The two handle levers of a bolt cutter turn on one bolt. One lever is a fork 26 mm thick overall with two cheeks of 6.35 mm; the other puts a 13 mm tongue between them. All three are bored 12.0 mm. During a cut the tongue pulls against the cheeks with about 20 kN, and the levers swing through some 107 degrees. An M10 lock nut, 9 mm high, goes on the far side and is only set snug, so that the joint stays free. Ordinary spanners must fit, and there are 50 mm of room from the top of the head to the thread's end. Make 20,000 a year, for greased outdoor use.

With a cheek on each side of the tongue the bolt has two shear planes, 10 kN on each. An 11.95 mm journal carries that at about 90 MPa and leaves 0.05 mm of play to turn in.

The journal ends 24 mm under the head, 2 mm short of the fork's far face. The nut therefore seats on the lever and not on the journal's step, and can be set to take up the slack without binding.

The head is a hexagon, 17 mm across flats and 6 mm high. With 26 mm clamped, 9 mm of nut and 2.5 mm of thread beyond it, the bolt is 43.5 mm long. I have it cold headed and trimmed from 42CrMo4, with a rolled thread, then hardened to 42 HRC, ground on the journal and phosphated.

CAD program (OpenSCAD, mm):

```openscad
// Centre bolt.

$fn = 96;

FIT = 0.05;
LEAD_IN = 0.5;
LEVER_T = 26;
HEX_AF = 17;                // for a 17 mm spanner
HEX_D = 19.2;
HEX_H = 6;
HEX_EDGE = [1.2, 0.5];      // across, down
CENTRE_BORE = 12;
LEVER_THREAD = 10;
PITCH = 1.5;
// ISO 4035, ISO 7719: thread, across flats, height, bolt beyond it
NUTS = [
    [12, 18, 6, 1.5],
    [10, 16, 9, 2.5],
];
// diameter, depth, offset
CENTRE_JOURNALS = [[CENTRE_BORE - FIT, LEVER_T - 2, 0]];

eps = 0.01;

function nut(thread) = [for (n = NUTS) if (n[0] == thread) n][0];

// A rod down from z = 0, chamfered at its lower end; it reaches eps into the head.
module rod(diameter, length, chamfer) {
    rotate_extrude()
        polygon([
            [0, eps],
            [0, -length],
            [diameter / 2 - chamfer, -length],
            [diameter / 2, -length + chamfer],
            [diameter / 2, eps],
        ]);
}

// A bolt under its head: the journals, then the thread, out through its nut.
module bolt_shank(journals, thread, clamped) {
    rod(thread, clamped + nut(thread)[2] + nut(thread)[3], PITCH * 0.65);
    for (j = journals)
        translate([j[2], 0, 0])
            rod(j[0], j[1], 0.8 * LEAD_IN);
}

module hex_head() {
    across = HEX_EDGE[0];
    down = HEX_EDGE[1];
    intersection() {
        rotate_extrude()
            polygon([
                [0, 0],
                [HEX_D / 2, 0],
                [HEX_D / 2, HEX_H - down],
                [HEX_D / 2 - across, HEX_H],
                [0, HEX_H],
            ]);
        translate([0, 0, -eps])
            cylinder(d = HEX_AF / cos(30), h = HEX_H + 2 * eps, $fn = 6);
    }
}

module bolt() {
    union() {
        hex_head();
        bolt_shank(CENTRE_JOURNALS, LEVER_THREAD, LEVER_T);
    }
}

bolt();
```
